A three-pole rotor core, 6 mm high, is to be built from sheets. Design the repeated sheet; eleven go into each motor, so 3.3 million a year, and a closing sheet of the same outline ends the stack.

The rotor turns at up to 4,300 rpm inside a two-pole ring magnet with a bore of 24.4 mm. Each pole must carry 36 µWb without going far past 1.6 T. The shaft has a straight knurl 2.16 mm across, which should bite about 0.08 mm on the diameter.

Each pole gets 720 turns of wire, 0.13 mm over the enamel, laid by a winding machine through the gaps between the poles. Moulded insulators 0.6 mm thick line the slots. The sheets must hold together as one stack before they reach the shaft.

Sheet of 0.5 mm limits eddy currents as the field reverses, and twelve make up the 6 mm. Electrical steel M400-50A is stamped in a progressive die.

An outside diameter of 23.6 mm leaves an air gap of 0.4 mm. The arms are 3.8 mm wide: 36 µWb / (3.8 x 6 mm) = 1.6 T. Each pole shoe spans 106 degrees, which leaves openings at least 2.5 mm wide for the winding machine. The shoes' corners are rounded. The hub is 6 mm across, so most of the radius is left for wire. Its 2.08 mm bore gives the knurl its bite.

Three slugs of 1.2 mm, one on each arm at a radius of 10 mm, are sheared half way through. Each leaves a pit 0.25 mm deep below and a peg as high above, which enters the next sheet. The stack therefore leaves the die locked, without glue or rivets.

The part in FreeCAD (millimetres):

```python
"""Lamination. Three slugs are sheared half way out: a pit below, a peg above."""

import math
import FreeCAD as App
import Part
from FreeCAD import Vector


def polar(radius, angle):
    return Vector(radius * math.cos(math.radians(angle)), radius * math.sin(math.radians(angle)), 0)


KNURL_GRIP = 0.08  # how far the knurl's ground crests bite into the core, on the diameter
MAGNET_BORE = 24.4
SHAFT_KNURL_D = 2.16  # over the ground crests of the straight knurl under the core
AIR_GAP = 0.4
SHEET_T = 0.5
CORE_D = MAGNET_BORE - 2 * AIR_GAP
CORE_BORE = SHAFT_KNURL_D - KNURL_GRIP
CORE_HUB_D, ARM_W, SHOE_R, SHOE_ANGLE = 6, 3.8, 10.4, 106  # an arm carries 36 uWb at 1.6 T
INTERLOCK_R, INTERLOCK_D, INTERLOCK_H = 10, 1.2, 0.25  # half-sheared pegs lock the sheets into one stack


def sector(inner, outer, start, end):
    middle = (start + end) / 2
    edges = [
        Part.Arc(polar(outer, start), polar(outer, middle), polar(outer, end)).toShape(),
        Part.LineSegment(polar(outer, end), polar(inner, end)).toShape(),
        Part.Arc(polar(inner, end), polar(inner, middle), polar(inner, start)).toShape(),
        Part.LineSegment(polar(inner, start), polar(outer, start)).toShape(),
    ]
    return Part.Face(Part.Wire(edges))


def core():
    """Hub, three arms and their pole shoes."""
    hub = Part.makeCylinder(CORE_HUB_D / 2, SHEET_T)
    arm = Part.makeBox(SHOE_R + 0.5, ARM_W, SHEET_T, Vector(0, -ARM_W / 2, 0))
    shoe = sector(SHOE_R, CORE_D / 2, -SHOE_ANGLE / 2, SHOE_ANGLE / 2).extrude(Vector(0, 0, SHEET_T))
    limbs = [s.rotated(Vector(0, 0, 0), Vector(0, 0, 1), a) for a in (0, 120, 240) for s in (arm, shoe)]
    return hub.multiFuse(limbs).removeSplitter()


def cylinders(centres, d, z):
    return [Part.makeCylinder(d / 2, SHEET_T, c + Vector(0, 0, z)) for c in centres]


INTERLOCKS = [polar(INTERLOCK_R, a) for a in (0, 120, 240)]


def make_end_lamination():
    """The last sheet of a stack is pierced for the pegs of the one before it."""
    sheet = core()
    # upright edges at the tips of the shoes and where the arms meet them
    corners = [
        e for e in sheet.Edges
        if abs(e.CenterOfMass.z - SHEET_T / 2) < 0.01
        and math.hypot(e.CenterOfMass.x, e.CenterOfMass.y) > SHOE_R - 0.01
    ]
    sheet = sheet.makeFillet(0.3, corners)
    sheet = sheet.cut(Part.makeCylinder(CORE_BORE / 2, SHEET_T))
    return sheet.cut(cylinders(INTERLOCKS, INTERLOCK_D, 0))


sheet = make_end_lamination()
sheet = sheet.multiFuse(cylinders(INTERLOCKS, INTERLOCK_D, INTERLOCK_H))

result = sheet.removeSplitter()
Part.show(result)
```
